In a spin dryer's rotor, two rods keep the wafers from leaving their cassette. Each carries a closed PTFE sleeve, 12 outside and 146.5 long, which the wafers may touch. Measure from the front face of the rotor's rear disc.

- The disc is 8 thick. It can take a seat up to 4 deep and an M4 screw from behind.
- A front ring, from 148 to 156, has an eye made to suit the rod.
- The rod lies 68 from the axis of rotation, at up to 2,600 rpm.
- The rod goes in from the front, through the eye and the sleeve, after the cage has been welded and electropolished.
- The sleeve's bore is made to suit the rod.
- Deionised water and nitrogen at up to 80 °C.
- Make 600 a year.

Its own weight is the load. With an 8 mm steel rod, rod and sleeve weigh 0.54 g/mm, and at 2,600 rpm and 68 mm they pull 2.7 N/mm. Over about 154 mm that is 8.1 N m and 160 MPa. A 6 mm rod would see about 290.

Annealed 316L yields near 170 MPa, so I use cold-drawn bright bar and don't weld it, since a weld would soften it just where it is held. It is screwed instead, which also lets it go in after polishing.

The rod is 160 long: 4 in the disc's seat, and flush with the ring's front. The rear end is faced and tapped M4, 9.5 deep, for a screw that reaches 8 into it. A chamfer 0.5 deep and 1 long on that end leads it through the tight sleeve. The rest is bar as delivered, so the work is a saw cut and one chucking.

The part in CadQuery (millimetres):

```python
"""Retaining rod. It goes into the welded and polished cage from the front, and is screwed to its seat in the disc.
z = 0 is its rear end, on the seat's floor, 4 behind the disc's front face; z runs to the front."""

import cadquery as cq

PITCH = {4: 0.7}
RING_Z = -52
DISC_Z = -208
DISC_T = 8
ROD_L = RING_Z - DISC_Z + DISC_T
RETAINER_D = 8
RETAINER_SEAT, RETAINER_TAP = (8.1, 4), 9.5  # diameter and depth of a retaining rod's seat in the disc


def core(size):
    """The drill for a thread."""
    return round(size - PITCH[size], 1)


def tap(body, face, size, depth):
    """Blind tapped hole: the thread, and the core hole two pitches further."""
    body = body.faces(face).workplane().hole(size, depth)
    return body.faces(face).workplane().hole(core(size), depth + 2 * PITCH[size])


r, length = RETAINER_D / 2, ROD_L - DISC_T + RETAINER_SEAT[1]
rod = (
    cq.Workplane("XZ")
    .polyline([(0, 0), (r - 0.5, 0), (r, 1), (r, length), (0, length)])
    .close()
    .revolve(360, (0, 0), (0, 1))
)

result = tap(rod, "<Z", 4, RETAINER_TAP)
```
